At the end of each drone arm a housing must carry the motor and enclose its speed controller. Lift is 80 N, torque 3 N m. Rain and spray; 800 a year.

Datum: where the rotor's axis crosses the arm's; "in" is toward the drone.
- Arm: 30 mm tube ending 42 mm in, rivet hole underneath at 60 mm. A separate cap closes over it with M3 screws 73.5 and 81.5 mm in, 20 mm either side.
- Motor: stands 8 mm up, with a 26 mm spigot and four M3 screws on a 32 mm circle. Three 3.6 mm leads, 3.8 mm apart, come down 25.3 mm to one side.
- Cover: 17.5 mm down, four M3 screws at 31 mm radius, 50° either side of the arm's line at both ends. It has a drain hole, and carries the potted controller, 52 x 36 x 12 mm, whose 15.6 x 8.2 mm plug must pass toward the arm.
- Lens at the outer end: 10 mm high from the cover, its back sloping from 41.8 mm out at the bottom to 36 mm at the top.

One piece of 6061 from motor seat to tube keeps the rotor square to the arm, with no joint between them. It is milled: hollowed from below, faced from above, and its saddle cut along the arm.

The body is a 74 mm round with a rounded nose reaching 50 mm out, which makes room for the controller and the lens. Side walls are 1.5 mm and the roof under the motor is 2.5 mm. The roof's 14 x 6 mm slot for the motor's leads is not sealed: rain that gets in leaves by the cover's drain hole, and the controller is potted against it. Four bosses, 9 mm across, grow from the wall for the cover's threads. Pocket corners have a 4.2 mm radius, so an 8 mm cutter can clear them.

Toward the arm the walls thicken to 3.5 mm, as all the lift passes there. The plug measures 17.6 mm across its corners, so the lead hole is 18 mm.

The saddle is the lower half of a 34 mm ring, 46 mm long, with 5 mm ears threaded for the cap. A 1.5 mm gap between the two lets the screws grip the tube, and the rivet hole sets its roll.

The model, in FreeCAD:

```python
"""Pod."""

import math
import FreeCAD as App
import Part
from FreeCAD import Vector

M3_CLEAR = 3.4
M3_THREAD_L = 7
TAP_DRILL = {3: 2.5, 4: 3.3, 5: 4.2}
TUBE_D = 30
CLOCK_HOLE = 3.1
POD_RIVET_X = -60
SLIT = 1.5
POD_D, POD_TOP, POD_BOTTOM, POD_WALL, POD_ROOF = 74, 8, -17.5, 1.5, 2.5
NOSE_X, NOSE_D, LENS_X, LENS_T, LENS_SLANT = 30, 40, 36, 10, 60
LENS_FOOT_X = LENS_X + LENS_T / math.tan(math.radians(LENS_SLANT))
NECK_X, NECK_W, SADDLE_END, SADDLE_D = -40, 47, -86, 34
SADDLE_EAR_T = 5
SADDLE_SCREW_X = (-81.5, -73.5)
SADDLE_SCREW_Y = 20
POD_LEAD_D, POD_LEAD_Z, NECK_WALL = 18, -3.7, 3.5  # the hole passes an XT60 plug
PHASE_SLOT = (6, 14)
PHASE_Y = -25.3
COVER_SCREW_R = 31
COVER_SCREW_ANGLES = (50, 130, 230, 310)
COVER_BOSS_D = 9
BASE_TUBE_D = 26
BASE_SCREW_CIRCLE = 32

ORIGIN = Vector(0, 0, 0)


def polar(radius, degrees):
    return Vector(radius * math.cos(math.radians(degrees)), radius * math.sin(math.radians(degrees)), 0)


def towards(start, target, distance):
    """The point at that distance from start on the way to target."""
    return start + (target - start).normalize() * distance


def apex(base, a, b):
    """The point at distance a from the origin and b from (base, 0), on the +y side."""
    x = (a**2 - b**2 + base**2) / (2 * base)
    return Vector(x, math.sqrt(a**2 - x**2), 0)


def line(start, end):
    return Part.LineSegment(start, end).toShape()


def arc(start, end, centre):
    """The shorter arc about centre."""
    middle = towards(centre, (start + end) * 0.5, (start - centre).Length)
    return Part.Arc(start, middle, end).toShape()


def face(edges):
    return Part.Face(Part.Wire(Part.sortEdges(edges)[0]))


def flip(point):
    return Vector(point.x, -point.y, point.z)


def mirrored(edges):
    return [e.mirror(ORIGIN, Vector(0, 1, 0)) for e in edges]


def tapped(size, depth):
    """The room of a blind tapped hole from z = 0 up: the thread, three pitches of drilled hole and the drill's point."""
    core = TAP_DRILL[size] / 2
    drilled = depth + 3 * (size - 2 * core)
    thread = Part.makeCylinder(size / 2, depth)
    drill = Part.makeCylinder(core, drilled - depth, Vector(0, 0, depth))
    point = Part.makeCone(core, 0, 0.6 * core, Vector(0, 0, drilled))
    return thread.multiFuse([drill, point]).removeSplitter()


COVER_HOLES = [polar(COVER_SCREW_R, angle) for angle in COVER_SCREW_ANGLES]
BASE_HOLES = [polar(BASE_SCREW_CIRCLE / 2, 45 + 90 * k) for k in range(4)]
SADDLE_HOLES = [(x, side * SADDLE_SCREW_Y) for x in SADDLE_SCREW_X for side in (-1, 1)]


def pod_plan(end):
    """The pod from above, with its nose, and its neck as far as x = end."""
    fillet = 14
    nose = Vector(NOSE_X, 0, 0)
    nose_bend = apex(NOSE_X, POD_D / 2 + fillet, NOSE_D / 2 + fillet)
    bend_y = NECK_W / 2 + fillet
    neck_bend = Vector(-math.sqrt((POD_D / 2 + fillet) ** 2 - bend_y**2), bend_y, 0)
    a = Vector(end, NECK_W / 2, 0)
    b = Vector(neck_bend.x, NECK_W / 2, 0)
    c = towards(ORIGIN, neck_bend, POD_D / 2)
    d = towards(ORIGIN, nose_bend, POD_D / 2)
    e = towards(nose, nose_bend, NOSE_D / 2)
    half = [line(a, b), arc(b, c, neck_bend), arc(c, d, ORIGIN), arc(d, e, nose_bend)]
    return face(half + mirrored(half) + [arc(e, flip(e), nose), line(flip(a), a)])


def pod_pocket(height):
    """The rooms of the pod, its nose and its neck, from the pod's bottom up."""
    fillet = 4.2
    radius, boss_r = POD_D / 2 - POD_WALL, COVER_BOSS_D / 2
    corner = apex(COVER_SCREW_R + 1, radius - fillet, boss_r + fillet)
    spread = math.degrees(math.atan2(corner.y, corner.x))
    edges = []
    for angle, following in zip(COVER_SCREW_ANGLES, COVER_SCREW_ANGLES[1:] + COVER_SCREW_ANGLES[:1]):
        boss = polar(COVER_SCREW_R + 1, angle)
        before = polar(radius - fillet, angle - spread)
        after = polar(radius - fillet, angle + spread)
        a = polar(radius, angle - spread)
        b = towards(boss, before, boss_r)
        c = towards(boss, after, boss_r)
        d = polar(radius, angle + spread)
        edges += [arc(a, b, before), arc(b, c, boss), arc(c, d, after)]
        edges.append(arc(d, polar(radius, following - spread), ORIGIN))
    room = face(edges).extrude(Vector(0, 0, height))
    room.translate(Vector(0, 0, POD_BOTTOM))
    nose = Part.makeCylinder(NOSE_D / 2 - POD_WALL, height, Vector(NOSE_X, 0, POD_BOTTOM))
    width = NECK_W - 2 * NECK_WALL
    neck = Part.makeBox(20, width, height, Vector(NECK_X + NECK_WALL, -width / 2, POD_BOTTOM))
    neck = neck.makeFillet(fillet, [e for e in neck.Edges if e.BoundBox.ZLength > 1])
    return [room, nose, neck]


def lens_wedge():
    """The lens from the side: longest under the pod's brow."""
    points = [(LENS_FOOT_X, 0), (NOSE_X + NOSE_D, 0), (NOSE_X + NOSE_D, LENS_T), (LENS_X, LENS_T)]
    corners = [Vector(x, -NOSE_D / 2, POD_BOTTOM + z) for x, z in points]
    return Part.Face(Part.makePolygon(corners + corners[:1])).extrude(Vector(0, NOSE_D, 0))


def saddle():
    """The half ring under the tube, with its ears."""
    fillet = 5.5
    x = SADDLE_END
    top, bottom = -SLIT / 2, -SLIT / 2 - SADDLE_EAR_T
    centre = Vector(x, 0, 0)
    bend_z = bottom - fillet
    bend = Vector(x, math.sqrt((SADDLE_D / 2 + fillet) ** 2 - bend_z**2), bend_z)
    a = Vector(x, math.sqrt((TUBE_D / 2) ** 2 - top**2), top)
    b = Vector(x, NECK_W / 2, top)
    c = Vector(x, NECK_W / 2, bottom)
    d = Vector(x, bend.y, bottom)
    e = towards(centre, bend, SADDLE_D / 2)
    half = [line(a, b), line(b, c), line(c, d), arc(d, e, bend)]
    profile = face(half + mirrored(half) + [arc(e, flip(e), centre), arc(flip(a), a, centre)])
    return profile.extrude(Vector(NECK_X - SADDLE_END, 0, 0))


def phase_slot():
    width, length = PHASE_SLOT
    r, reach, z = width / 2, (length - width) / 2, POD_TOP - POD_ROOF
    a = Vector(r, PHASE_Y - reach, z)
    b = Vector(r, PHASE_Y + reach, z)
    c = Vector(-r, PHASE_Y + reach, z)
    d = Vector(-r, PHASE_Y - reach, z)
    outline = [
        line(a, b),
        Part.Arc(b, Vector(0, PHASE_Y + length / 2, z), c).toShape(),
        line(c, d),
        Part.Arc(d, Vector(0, PHASE_Y - length / 2, z), a).toShape(),
    ]
    return face(outline).extrude(Vector(0, 0, POD_ROOF))


pod = pod_plan(NECK_X).extrude(Vector(0, 0, POD_TOP - POD_BOTTOM))
pod.translate(Vector(0, 0, POD_BOTTOM))
pod = pod.fuse(saddle()).removeSplitter()

cuts = pod_pocket(POD_TOP - POD_ROOF - POD_BOTTOM)
cuts.append(lens_wedge())
cuts.append(Part.makeCylinder(POD_LEAD_D / 2, 20, Vector(NECK_X - 10, 0, POD_LEAD_Z), Vector(1, 0, 0)))

roof = Vector(0, 0, POD_TOP - POD_ROOF)
cuts.append(Part.makeCylinder(BASE_TUBE_D / 2, POD_ROOF, roof))
for at in BASE_HOLES:
    cuts.append(Part.makeCylinder(M3_CLEAR / 2, POD_ROOF, at + roof))
cuts.append(phase_slot())

cuts.append(Part.makeCylinder(CLOCK_HOLE / 2, SADDLE_D, Vector(POD_RIVET_X, 0, -SADDLE_D)))
for x, y in SADDLE_HOLES:
    cuts.append(Part.makeCylinder(3 / 2, -POD_BOTTOM, Vector(x, y, POD_BOTTOM)))
for at in COVER_HOLES:
    cuts.append(tapped(3, M3_THREAD_L).translated(at + Vector(0, 0, POD_BOTTOM)))

for tool in cuts:
    pod = pod.cut(tool)

result = pod.removeSplitter()
Part.show(result)
```
